Each driven side of a modular robot turns on this part, which takes drive from a motor pinion and carries a round joining face; 16,000 are needed a year. Depths count inwards from that face on the axle line: the joining part has a back rim 69.6 mm across at 14.3 mm and four screw seats at 4.4 mm on a 34 mm circle for 2.9 mm screws, two 626 bearings (19 mm across, 6 wide) sit at 8.4 to 14.4 and 18.2 to 24.2, and the nylon pinion has 17 teeth of module 0.8, lies 20.5 mm off the axle and spans 17 to 25. The body leaves a radius of 35.6 mm down to 17.3, the drive must halve the pinion's speed, and the wheel load of 85 N acts 4.7 mm outside the face.

Gear, bearing seats and mounting must share one axis, so they are one moulding. Acetal runs dry against nylon and holds its size.

A disc 69.6 mm across and 2 mm thick closes the joining part's back. On its outer side stand four screw bosses 5.8 mm across and a 23 mm bearing boss. On its inner side are 34 teeth, for the 2:1 ratio. The inner bearing lies inside the gear, with about 3 mm of material under the teeth, so the gear adds no length.

The load lies outside both bearings. With 9.8 mm between their centres the outer one takes 85 x 25.9/9.8 = 225 N, which a 626 carries.

The seats are 18.9 mm, a press of 0.1, with a shoulder between them. Moulding alone won't hold that fit, so both are bored afterwards from the disc's rim.

The part in CadQuery (millimetres):

```python
"""Rotor hub."""

import math
import cadquery as cq

WALL = 2
DRAFT = 0.6
SLOPE = math.tan(math.radians(DRAFT))
FIT = 0.1  # from each end of the axle's journal to the bearing there
LARGE_PILOT = 2.3
LARGE_BOSS = 5.8
FACE = 55  # robot's centre to the joining face, which is z = 0 here
CONN_BACK_R = 34.8
CONN_DEPTH = 14.3
CONN_SCREW_R = 17
CONN_SEAT = 4.4
PLATE_BACK = CONN_DEPTH + WALL
MODULE = 0.8
GEAR_TEETH = 34
BACKLASH = 0.16
PRESSURE_ANGLE = 20
BULKHEAD_X = 26.5
BULKHEAD_T = 2.5
AXLE_BOSS_OUT = 1.7
PRESS = 0.1  # interference of mouldings on steel
AXLE_X, JOURNAL_L = BULKHEAD_X + BULKHEAD_T + AXLE_BOSS_OUT, 16
BEARING_D = 19
BEARING_W = 6
BEARING_SHOULDER = 17.4
BEARINGS_X = [AXLE_X + FIT, AXLE_X + JOURNAL_L - FIT - BEARING_W]
HUB_D = 23


def at_screws(z):
    """The connector's four screw positions, at height z."""
    return cq.Workplane("XY", origin=(0, 0, z)).polarArray(CONN_SCREW_R, 45, 360, 4)


def gear_outline(teeth, z):
    """Involute teeth, the first one on +x."""
    pitch = MODULE * teeth / 2
    base, tip, root = pitch * math.cos(math.radians(PRESSURE_ANGLE)), pitch + MODULE, pitch - 1.25 * MODULE
    involute = lambda r: math.tan(math.acos(base / r)) - math.acos(base / r)
    half = lambda r: (math.pi * MODULE - BACKLASH) / (4 * pitch) + involute(pitch) - involute(max(r, base))
    polar = lambda r, a: (r * math.cos(a), r * math.sin(a))
    radii, step = [root + (tip - root) * k / 5 for k in range(6)], math.tau / teeth
    outline = cq.Workplane("XY", origin=(0, 0, z))
    for a in (k * step for k in range(teeth)):
        outline = (
            outline.spline([polar(r, a - half(r)) for r in radii])
            .threePointArc(polar(tip, a), polar(tip, a + half(tip)))
            .spline([polar(r, a + half(r)) for r in radii[::-1]])
            .threePointArc(polar(root, a + step / 2), polar(root, a + step - half(root)))
        )
    return outline.wire()


low, high = BEARINGS_X[0] - FACE, BEARINGS_X[1] + BEARING_W - FACE
seat, step = (BEARING_D - PRESS) / 2, BEARING_SHOULDER / 2

plate = cq.Workplane("XY", origin=(0, 0, -PLATE_BACK)).circle(CONN_BACK_R).extrude(WALL)
gear = gear_outline(GEAR_TEETH, low).extrude(-PLATE_BACK - low)

hub_h = high + CONN_DEPTH
barrel = (
    cq.Workplane("XY", origin=(0, 0, -CONN_DEPTH))
    .circle(HUB_D / 2 + hub_h * SLOPE)
    .extrude(hub_h, taper=DRAFT)
)

# the four bosses that a connector is screwed to, and their cored holes
boss_h = CONN_DEPTH - CONN_SEAT
bosses = at_screws(-CONN_DEPTH).circle(LARGE_BOSS / 2 + boss_h * SLOPE).extrude(boss_h, taper=DRAFT)
pilots = at_screws(-CONN_SEAT).circle((LARGE_PILOT + 0.1) / 2).extrude(-boss_h, taper=DRAFT)

bore = (
    cq.Workplane("XZ")
    .polyline([
        (0, low), (seat + 0.4, low), (seat, low + 0.4), (seat, low + BEARING_W),
        (step, low + BEARING_W), (step + 0.1, high - BEARING_W),
        (seat, high - BEARING_W), (seat, high - 0.4), (seat + 0.4, high), (0, high),
    ])
    .close()
    .revolve(360, (0, 0), (0, 1))
)

result = plate.union(gear).union(barrel).union(bosses).cut(pilots).cut(bore)
```
